The aiming gear of a fire monitor is steadied by a 4 mm plate that must be tied to an upright stainless water pipe. This part sits between plate and pipe.

Everything is measured from the pipe's axis. The pipe is 40 mm in diameter and straight for 50 mm above and below the part's middle. The plate's near face is 30 mm behind the axis. It has four 5.5 mm holes, 26 mm to each side and 10 mm above and below the middle, for M5 x 16 screws from behind. In front of the pipe a matching cap, 26 mm deep, has four holes in the same places for M5 x 40 screws.

The plate may pass the jet's whole push, 315 N in any direction, to the pipe. It must not slip, and the pipe must not be drilled or welded here. Wet, outdoors. Twenty a year.

Friction has to do the holding, so the part is half of a split clamp. It is a block of 6061-T6, 66 mm wide and 40 along the pipe, milled from flat bar, tumbled and anodised.

A 40 mm round seat takes the pipe. The front face stops 0.5 mm short of the pipe's axis, so the screws squeeze the pipe and do not close the gap first. Four M5 screws at about 3 kN each press with 12 kN. With friction of 0.15 on both halves that holds some 3.6 kN, against 315 N.

Plate and cap have their holes in the same places, so four threads right through the block serve both. The cap's screws end 14 mm behind the axis. The plate's come in from the back, at 30, as far as 18. They stay 4 mm apart, and each has at least 12 mm of thread.

Behind the pipe 10 mm of metal remains, which keeps the back flat against the plate.

CAD program (CadQuery, mm):

```python
"""Clamp saddle. The upright pipe lies along y through the origin here, and z points back to the plate."""

import cadquery as cq


def grid(xs, ys):
    return [(x, y) for x in xs for y in ys]


PIPE_D = 40
CLAMP_W = 66
CLAMP_L = 40
CLAMP_H = 30
CLAMP_BOLTS = grid((-26, 26), (-10, 10))
CLAMP_GAP = 0.5  # each half stands off the parting plane, so the screws squeeze the pipe
height = CLAMP_H
hole = 5

pipe = cq.Workplane("XZ").circle(PIPE_D / 2).extrude(CLAMP_L / 2, both=True)

clamp = (
    cq.Workplane("XY")
    .workplane(offset=CLAMP_GAP)
    .rect(CLAMP_W, CLAMP_L)
    .extrude(height - CLAMP_GAP)
    .edges("|Z")
    .fillet(4)
    .faces(">Z")
    .workplane(origin=(0, 0, height))
    .pushPoints(CLAMP_BOLTS)
    .hole(hole)
    .cut(pipe)
)

result = clamp
```
